When the hinged console of a control box is shut, its cam lock needs something fixed to catch behind, and its top flange something to close against. Taking the lock's axis at the console's face as datum, the box's roof lies 25 mm up, the flange's rear edge 15 mm in and about 12 mm up, and the front of the cam 21.5 mm in; the cam is 14 mm wide, reaches 22 mm from the axis, and turns a quarter from sideways to upright, while the lock's body is 12 mm thick. A user may pull at the lock with 200 N, box and console are powder-coated, and 40 boxes are made a year.

One small plate does both jobs if it fills the space between flange and cam. It is 30 mm wide, 15 mm high and 6 mm thick, and is welded by its upper edge under the roof.

Its front face, 15 mm in, stops the console's flange. The cam passes behind it with 0.5 mm to spare, which allows for the coating and for the weld's draw.

The lower edge lies 10 mm above the lock's axis. The cam, turned sideways, reaches 7 mm up and so clears it by 3 mm; upright, it overlaps the plate by 12 mm. The lock's body passes 4 mm below.

With 200 N at the lower edge, the root sees 200 × 15 / (30 × 6² / 6) = 17 N/mm². The plate is laser-cut from S235, needs no bend or hole, and is coated together with the box.

CAD program (build123d, mm):

```python
"""Lock keeper.

y runs up from the console's lower edge, so the lock's axis lies at y = LOCK_Y. z points out of the box, and z = 0 is the plate's front face, 15 behind the console's face.
"""

from functools import cache
from build123d import *

X, Y, Z = Vector(1, 0, 0), Vector(0, 1, 0), Vector(0, 0, 1)


def about(size, middle=0):
    return middle - size / 2, middle + size / 2


BOX_H = 285
BOX_T = 2
CONSOLE_Z = 18
KEEPER_T = 6
LOCK_Y = 240


def across(x):
    """Sketch plane (y, z) at x; it extrudes toward +x."""
    return Plane.YZ.offset(x)


def side(y):
    """Sketch plane (x, z) at y; it extrudes toward -y."""
    return Plane.XZ.offset(-y)


def level(z):
    return Plane.XY.offset(z)


def block(x, y, z, mode=Mode.ADD, r=0, along=Z):
    """A block between three pairs of limits, its edges along one axis rounded by r."""
    (u, v, w), plane, way = ((y, z, x), across, 1) if along == X else ((x, z, y), side, -1) if along == Y else ((x, y, z), level, 1)
    with BuildSketch(plane(min(w) if way > 0 else max(w))) as sketch:
        with Locations((sum(u) / 2, sum(v) / 2)):
            size = abs(u[1] - u[0]), abs(v[1] - v[0])
            RectangleRounded(*size, r) if r else Rectangle(*size)
    extrude(sketch.sketch, abs(w[1] - w[0]), mode=mode)


@cache
def make_lock_keeper():
    with BuildPart() as part:
        block(about(30), (LOCK_Y + 10, BOX_H - BOX_T - CONSOLE_Z), (-KEEPER_T, 0))
    return part.part


result = make_lock_keeper()
```
